- Surrounds the port through which a drone's fuel cell blows off damp hydrogen, and guards the port's edge against knocks in handling.
- Datum: the port's axis, with z = 0 at the seat of its flange, outward positive.
- Port: flange 24 across and 2 thick, already bonded in; its 8.8 mm mouth must stay open.
- Pod shell: painted plastic. It curves away from the flange's seat by about 2 mm at 19 mm from the axis, in one direction; the other is nearly straight. The pod's outline gives the exact surface.
- Nothing else stands on the shell nearby.
- Load: handling only. Air passes at 80 km/h.
- Outdoors in rain and sun, 0 to 40 °C.
- Needed: 60 a year.

The underside has to follow a curved shell while the top stays square to the port. Printing that shape in nylon powder avoids a mould, and paint protects it outdoors.

The ring is 38 mm across and stands 3 mm above the flange's seat. The flange is 2 mm thick, so a knock meets the ring 1 mm before it meets the port. The outer edge slopes at 45°, which leaves less of a step to catch on a sleeve or in the airflow.

The bore is 24.6 mm, giving the flange 0.3 mm all round, so the ring drops over the port once that is bonded in. The underside is cut to the pod's own surface with 0.19 mm left for glue, so the bond has an even thickness all round.

The model, in CadQuery:

```python
"""Port bezel, drawn in its place on the aircraft: x to the right wing, y to the nose, z up.
The brief's datum, the middle of the flange's seat, lies at PORT_AT, and its outward axis runs along PORT_WAY."""

import math
import cadquery as cq


def sin(degrees):
    return math.sin(math.radians(degrees))


def cos(degrees):
    return math.cos(math.radians(degrees))


def tan(degrees):
    return math.tan(math.radians(degrees))


FREE_BOND = 0.19
OVERRUN = 12  # the pod's outline is carried on so far past its open end
CHINE_Z = 182
POD_ROWS = ((-890, 54, 82, 26), (-826, 91, 104, 62), (-748, 130, 128, 89), (-690, 152, 141, 101), (-620, 165, 151, 109),
            (-500, 168, 156, 112), (-350, 169, 156, 113), (-100, 171, 155, 115), (200, 172, 157, 117), (350, 170, 147, 117),
            (465, 162, 133, 114), (580, 145, 113, 107), (660, 127, 93, 96), (740, 98, 64, 72), (780, 72, 45, 52))
NOSE_Y = 820
POD = (POD_ROWS, 2.8, 7, NOSE_Y, CHINE_Z)  # rows, fullness below, lean of the flanks, nose, chine
PORT_AT = (145.2, -655, 127.7)
PORT_WAY = (0.85, -0.17, -0.5)
PORT_FLANGE_D = 24
BEZEL = (38, 3)


def even(rows, count):
    """Rows at even steps, on curves that pass through the given ones and never overshoot them."""
    steps = [math.hypot(b[0] - a[0], 3 * max(abs(v - u) for u, v in zip(a[1:], b[1:]))) for a, b in zip(rows, rows[1:])]
    rates = [[(v - u) / h for u, v in zip(a, b)] for a, b, h in zip(rows, rows[1:], steps)]
    slopes = [rates[0], *([2 * p * q / (p + q) if p * q > 0 else 0 for p, q in zip(a, b)] for a, b in zip(rates, rates[1:])), rates[-1]]
    out = []
    for i in range(count):
        s, k = i * sum(steps) / (count - 1), 0
        while k < len(steps) - 1 and s > steps[k]:
            s, k = s - steps[k], k + 1
        t, h = s / steps[k], steps[k]
        out.append([(1 + 2 * t) * (1 - t) ** 2 * a + t * (1 - t) ** 2 * h * p + t * t * (3 - 2 * t) * b + t * t * (t - 1) * h * q
                    for a, b, p, q in zip(rows[k], rows[k + 1], slopes[k], slopes[k + 1])])
    return out


def arch(y, half, high, n, lean):
    """Thirteen evenly spaced points of half a section, from the right chine over the crown to the left."""
    turns = [k * 0.5 for k in range(361)]
    rise = [abs(sin(t)) ** (2 / n) if 0 < t < 180 else 0 for t in turns]
    fine = [((half - tan(lean) * abs(high) * r) * math.copysign(abs(cos(t)) ** (2 / n), cos(t)), high * r) for t, r in zip(turns, rise)]
    run = [0]
    for a, b in zip(fine, fine[1:]):
        run.append(run[-1] + math.dist(a, b))
    between = []
    for k in range(1, 12):
        s = run[-1] * k / 12
        i = sum(r <= s for r in run) - 1
        between.append([a + (b - a) * (s - run[i]) / (run[i + 1] - run[i]) for a, b in zip(fine[i], fine[i + 1])])
    return [cq.Vector(x, y, z) for x, z in (fine[0], *between, fine[-1])]


def belly_curves(gap):
    """The curves of the pod's lower half, moved outward square to its skin."""
    rows, fullness, lean, nose, chine = POD
    a, b = rows[:2]
    tail = tuple(u + (u - v) * OVERRUN / abs(a[0] - b[0]) for u, v in zip(a, b))
    reach = (nose - rows[-1][0]) / 0.4
    front = [(nose - reach * (1 - math.sqrt(1 - (0.8 * f) ** 2)), *(v * f for v in rows[-1][1:])) for f in (0.85, 0.7, 0.5, 0.3, 0.15)]
    grid = [arch(y, half, -down, fullness, lean) for y, half, _, down in even([tail, *rows, *front], 36)]
    curves, last = [], len(grid[0]) - 1
    for i, row in enumerate(grid):
        before, after, points = grid[max(i - 1, 0)], grid[min(i + 1, len(grid) - 1)], []
        for k, point in enumerate(row):
            over = row[k + 1] - row[k - 1] if 0 < k < last else cq.Vector(0, 0, -1 if k == 0 else 1)
            point = point - (after[k] - before[k]).cross(over).normalized() * gap
            # the end sections stay flat
            if i == 0:
                y = row[0].y
            elif i == len(grid) - 1:
                y = row[0].y + gap
            else:
                y = point.y
            points.append(cq.Vector(point.x, y, point.z + chine))
        ways = [cq.Vector(-tan(lean), 0, way).normalized() * (b - a).Length for way, (a, b) in ((-1, points[:2]), (1, points[-2:]))]
        curves.append(cq.Edge.makeSpline(points, tangents=ways, parameters=list(range(last + 1)), scale=False))
    return curves


def belly(gap):
    """The lower half of the pod, closed at the chine."""
    return cq.Solid.makeLoft([
        cq.Wire.assembleEdges([curve, cq.Edge.makeLine(curve.endPoint(), curve.startPoint())])
        for curve in belly_curves(gap)
    ])


(d, height), bore = BEZEL, PORT_FLANGE_D / 2 + 0.3
seat = cq.Plane(cq.Vector(*PORT_AT), normal=cq.Vector(*PORT_WAY))
ring = (
    cq.Workplane("XZ")
    .polyline([(bore, -6), (d / 2, -6), (d / 2, 0), (d / 2 - height, height), (bore, height)])
    .close()
    .revolve(360, (0, 0, 0), (0, 1, 0))
)
bezel = cq.Workplane(obj=ring.val().moved(cq.Location(seat))).cut(cq.Workplane(obj=belly(FREE_BOND)))

result = bezel
```
